- Connects the cam-driven rocker of a switch to the crank on its main shaft, and pulls that crank round to close the contacts.
- Two pins, 9.94 mm in diameter and 73.4 mm apart. At each end the link runs between two cheeks that stand 12 mm apart.
- Tension: up to 6.2 kN as the contact springs are pressed home (310 N·m on the shaft at a lever of 49.6 mm).
- Per stroke it turns about 37° on the crank's pin and 11° on the rocker's pin.
- Room in the link's plane: a spacer ring comes within 20 mm of the line between the pins, and a turning cam within 16 mm of the rocker's pin.
- It must still move freely after a year at rest in a dusty room. Pivots are greased.
- Yearly number: 2,000.

Because the main load on the link is a pull, it can be a straight flat bar with an eye at each end. It is laser-cut from 10 mm S355 and zinc plated.

The thickness leaves 1 mm to the cheek on each side, so dust and grease do not bind it, and it gives each pin a 10 mm long bearing. There the pressure is 6,200 / (9.94 × 10) = 62 MPa. Both holes are reamed to 10 mm, since slack in them would be lost from the crank's stroke.

Both eyes have a radius of 11 mm, and the sides run parallel between them at 22 mm. Across an eye, 12 × 10 mm of steel remains: 6,200 / 120 = 52 MPa. The same radius stays nearly 5 mm clear of the cam at the rocker's pin and nearly 9 mm clear of the spacer ring.

CAD program (CadQuery, mm):

```python
"""Drive link."""

from math import cos, dist, radians, sin
import cadquery as cq

O = (0, 0)
MAIN = (-104, 494)
ROCKER = (-130, 435)
CRANK_R, CRANK_ANGLE, ROCKER_R, ROCKER_ANGLE = 50, 70, 85, 28
ARM_T = 10


def polar(at, r, angle):
    return at[0] + r * cos(radians(angle)), at[1] + r * sin(radians(angle))


CRANK_PIN, ROCKER_PIN = polar(MAIN, CRANK_R, CRANK_ANGLE), polar(ROCKER, ROCKER_R, ROCKER_ANGLE)
LINK = dist(CRANK_PIN, ROCKER_PIN)

link = (
    cq.Workplane("XY")
    .moveTo(LINK / 2, 0)
    .slot2D(LINK + 2 * 11, 2 * 11)
    .extrude(ARM_T)
    .pushPoints([O, (LINK, 0)])
    .circle(10 / 2)
    .cutThruAll()
)

result = link
```
